The last gear of a toy robot's wheel drive sits fast on a knurled 4 mm steel shaft and turns it with 0.14 N·m at most, or 0.19 N·m when a child forces the wheel. Measured inward from the gearbox cover's inner face, the driving pinion (11 teeth, module 0.5, 20 degrees, shift +0.3, axis 12.75 mm away) has its teeth from 0.8 to 3.6 mm, a larger gear of 8.85 mm radius on that same axis fills 3.6 to 5.5 mm, and a fixed bearing boss round the shaft begins at 7.7 mm. The gear must also keep the shaft in place endwise; 200,000 a year, greased, about 85 rpm.

The 12.75 mm centre distance leaves 40 teeth, shifted by −0.3 to match the pinion. At 0.19 N·m and a 10 mm pitch radius the teeth carry 19 N. Over the 2.5 mm of width that really meshes this is 19/(2.5 × 0.5 × 0.35) = 43 N/mm², which acetal bears for the odd shove.

A long hub does the rest. It is 7.4 mm long between cover and boss, which lie 7.7 mm apart, so the shaft has 0.3 mm of end play. It also gives the knurl a long grip in a 3.94 mm bore.

The hub has to pass the neighbouring gear, whose rim comes within 12.75 − 8.85 = 3.9 mm of the shaft's axis. A hub radius of 3.6 mm clears it. On the cover side the hub stands 0.3 mm proud of the toothed face, so that only this small ring rubs. The gear is injection moulded in one draw.

The part in CadQuery (millimetres):

```python
"""Output gear, about z. Its hub's end at the cover lies at z = 0, drawn 0.2 mm from the cover's inner face; inward is -z."""

import math
import cadquery as cq

DRAFT = 1
SHAFT_D = 4
HUB_D = 7
MODULE, SHIFT, BACKLASH = 0.5, 0.3, 0.05
OUTPUT_TEETH = 40
THRUST_RING = 0.3


def slope(degrees):
    return math.tan(math.radians(degrees))


def peg(d, length, draft=DRAFT):
    """A post, d across at its start at z = 0, that narrows along -z."""
    end = d / 2 - length * slope(draft)
    return (
        cq.Workplane("XZ")
        .polyline([(0, 0), (d / 2, 0), (end, -length), (0, -length)])
        .close()
        .revolve(360, (0, 0, 0), (0, 1, 0))
    )


def teeth(plane, count, shift):
    """The outline of a 20 degree involute gear with a tooth on x."""
    pitch, pressure = MODULE * count / 2, math.radians(20)
    base, tip, root = pitch * math.cos(pressure), pitch + MODULE * (1 + shift), pitch - MODULE * (1.25 - shift)

    def flank(r, k, side):
        roll = math.acos(min(base / r, 1))
        half = (MODULE * (math.pi / 2 + 2 * shift * math.tan(pressure)) - BACKLASH) / (2 * pitch) + math.tan(pressure) - pressure - math.tan(roll) + roll
        angle = k * 2 * math.pi / count + side * half
        return r * math.cos(angle), r * math.sin(angle)

    middle = (base + tip) / 2
    outline = plane.moveTo(*flank(root, 0, -1))
    for k in range(count):
        outline = (
            outline.lineTo(*flank(base, k, -1))
            .threePointArc(flank(middle, k, -1), flank(tip, k, -1))
            .lineTo(*flank(tip, k, 1))
            .threePointArc(flank(middle, k, 1), flank(base, k, 1))
            .lineTo(*flank(root, k, 1))
        )
        if k < count - 1:
            outline = outline.lineTo(*flank(root, k + 1, -1))
    return outline.close()


gear = teeth(cq.Workplane("XY", origin=(0, 0, -THRUST_RING)), OUTPUT_TEETH, -SHIFT).extrude(-2.8)
gear = gear.union(peg(HUB_D + 0.2, 7.4))
gear = gear.faces(">Z").workplane(origin=(0, 0, 0)).hole(SHAFT_D - 0.06)

result = gear
```
